A drill head travels 1,600 mm along its mast, on a feed beam that itself travels 800. Its hoses are joined on the beam, so that each bundle follows only 800 mm. This part holds the joint, and 80 are needed a year.

From the beam's front end, top face and centre line:

- An upright bracket, 20 mm thick, offers a vertical edge 150 mm to the side. It stands 5 to 25 mm behind the front end and is 162 mm high.
- One bundle, 36 mm thick, arrives from behind at 48 mm height, and the other leaves to the rear at 213 mm.
- The drill's carriage passes inside, up to 136 mm from the centre line.
- Another assembly stands 10 mm ahead of the beam's front end.
- Hoses tug and whip; rock falls.

Only a narrow upright space is free beside the beam, so the part is a flat plate standing lengthwise. Welded to the bracket's edge, its inner face is 150 mm from the centre line and clears the carriage by 14 mm. Its front edge is flush with the beam's end, which keeps the 10 mm gap ahead.

The plate is 335 mm high and 210 mm long at the top. That puts both bundles at its rear edge, one 165 mm above the other, with room for their couplings between. Below, the rear edge slopes forward to a foot 80 mm long.

It is 12 mm S355, laser-cut: stiff enough to stand out from one weld and to take knocks. Corners are rounded and edges broken, because hoses and hands touch them. The plate has no holes yet. They follow once the clamps for the couplings are chosen.

CAD program (build123d, mm):

```python
"""Hose plate, drawn in side view: x runs to the rear and y up.

The beam's front end lies at x = -770 and its top face at y = 257.5; z = 0 is the middle of the plate's thickness.
"""

from build123d import *

EDGE_BREAK, HAND_OPENING = 0.4, 80  # chamfer on the cut edges that a hand meets, and the smallest round hole that gets it
FEED_FRONT = -770
HOSE_PLATE_OUTLINE = [(FEED_FRONT, 190, 10), (-690, 190, 10), (-560, 340, 20), (-560, 525, 10), (FEED_FRONT, 525, 10)]


def outline(corners, mode=Mode.ADD):
    """A polygon in the open sketch; a corner (x, y, r) is rounded."""
    face = Face(Wire.make_polygon([c[:2] for c in corners]))
    for x, y, r in (c for c in corners if len(c) == 3):
        face = face.fillet_2d(r, [face.vertices().sort_by_distance((x, y, 0))[0]])
    add(face, mode=mode)


def openings(face, least):
    """A plate's windows, slots and hand holes, without its bolt and pin holes."""
    return [wire for wire in face.inner_wires() if len(wire.edges()) > 1 or 2 * wire.edges()[0].radius >= least]


def break_edges(part, least=HAND_OPENING):
    """Chamfers the outline and the openings on both faces of a plate, or on both ends of a section."""
    faces = part.faces().filter_by(Plane.XY)
    chamfer([edge for face in faces for wire in (face.outer_wire(), *openings(face, least)) for edge in wire.edges()], EDGE_BREAK)


# The hoses to the drill head are coupled here, halfway along their travel
with BuildPart() as part:
    with BuildSketch():
        outline(HOSE_PLATE_OUTLINE)
    extrude(amount=12 / 2, both=True)
    break_edges(part)

result = part.part
```
